- End disc of a welded chipper drum, 2,100 rpm. Places are (across, up) from the axis; everything repeats half a turn round.
- Shaft: 42 mm bar, welded in.
- Knife: 10 thick, lies across both discs from (-96, 125) to (-26, 125), and must bear only on its seat bar.
- The seat bar ends at the disc's inner face: 20 thick, top at 125, from -78 to -18. From -26 to -18 it stands 2 higher and carries the stop for the knife's heel, which ends at the same face.
- Chip pocket: a plate whose face drops at -68 from 105 to 45, then runs outward level at 45.
- The knives' edges run at radius 157.6, a fixed counter knife stands at 158.5.
- An M12 bolt at radius 115, 60° round, locks the drum. Four balance weights, 25 across, are welded in at radius 100.
- Each knife pulls outward with about 12.7 kN.
- 300 a year.

The disc holds knives, seats and pockets at one end of the drum, and its outline has to let chips leave. It is laser cut from 12 mm S355, which gives the welds of shaft and seat bars enough depth; half of each knife's 12.7 kN goes through each disc.

Its radius is 150. That keeps it 7.6 mm inside the knives' circle and 8.5 clear of the counter knife.

Two stepped openings, half a turn apart, follow the knife and the chip pocket, so no edge of the disc stands in the chips' way. Under the knife the step lies at 124.5, half a millimetre below the seat, so the disc doesn't lift the knife off it. Behind the knife the disc's edge lies at -25.5, half a millimetre back from the stop's face. Level with the stop, at -26, a disc that sits slightly proud would take the knife's heel. With both gaps the knife bears only on its seat bar and the stop that this carries.

The bore is 42.2 for the bar. Two 13.5 mm holes let the drum be locked with either knife up. Four 25.3 mm holes take the balance weights.

The part in build123d (millimetres):

```python
"""Drum disc."""

from math import atan2, cos, degrees, dist, radians, sin
from build123d import *

def polar(radius, angle, centre=(0, 0)):
    return (centre[0] + radius * cos(radians(angle)), centre[1] + radius * sin(radians(angle)))


def bolt_circle(d, count, start=0, centre=(0, 0)):
    return [polar(d / 2, start + 360 * k / count, centre) for k in range(count)]


CLEAR = {3: 3.4, 4: 4.5, 5: 5.5, 6: 6.6, 8: 9, 10: 11, 12: 13.5, 16: 17.5, 20: 21}  # clearance holes
DRUM_R = 150
DISC_T = 12
KNIFE_SEAT = 125
KNIFE_TIP = 96
KNIFE_W = 70
SEAT_T = 20
DRUM_LOCK = polar(115, 60)
BALANCE_R = 100
BALANCE_D = 25
BALANCE_HOLES = bolt_circle(2 * BALANCE_R, 4, -5)
CUT = Mode.SUBTRACT


def contour(*corners, mode=Mode.ADD):
    """A polygon in the open sketch; a third number rounds that corner."""
    with BuildSketch() as shape:
        Polygon(*[c[:2] for c in corners], align=None)
        for c in corners:
            if len(c) > 2:
                fillet(shape.vertices().sort_by_distance((c[0], c[1], 0))[0], c[2])
    add(shape.sketch, mode=mode)


def holes(d, *spots):
    with Locations(*spots):
        Circle(d / 2, mode=CUT)


def swung(point, centre, angle):
    return polar(dist(point, centre), degrees(atan2(point[1] - centre[1], point[0] - centre[0])) + angle, centre)


POCKET = (-68, 45)  # inner corner of a chip pocket
HEEL = KNIFE_W - KNIFE_TIP
SHAFT_BAR = 42

with BuildPart() as p:
    with BuildSketch(Plane.YZ):
        Circle(DRUM_R)
        with PolarLocations(0, 2):  # 0.5 clear of the knife, under it and behind its heel
            contour((HEEL + 0.5, 200), (HEEL + 0.5, KNIFE_SEAT - 0.5), (-78, KNIFE_SEAT - 0.5), (-78, KNIFE_SEAT - SEAT_T), (POCKET[0], KNIFE_SEAT - 24), (*POCKET, 6), (-200, POCKET[1]), (-200, 200), mode=CUT)
        holes(SHAFT_BAR + 0.2, (0, 0))
        holes(CLEAR[12], DRUM_LOCK, swung(DRUM_LOCK, (0, 0), 180))
        holes(BALANCE_D + 0.3, *BALANCE_HOLES)
    extrude(amount=DISC_T / 2, both=True)

result = p.part
```
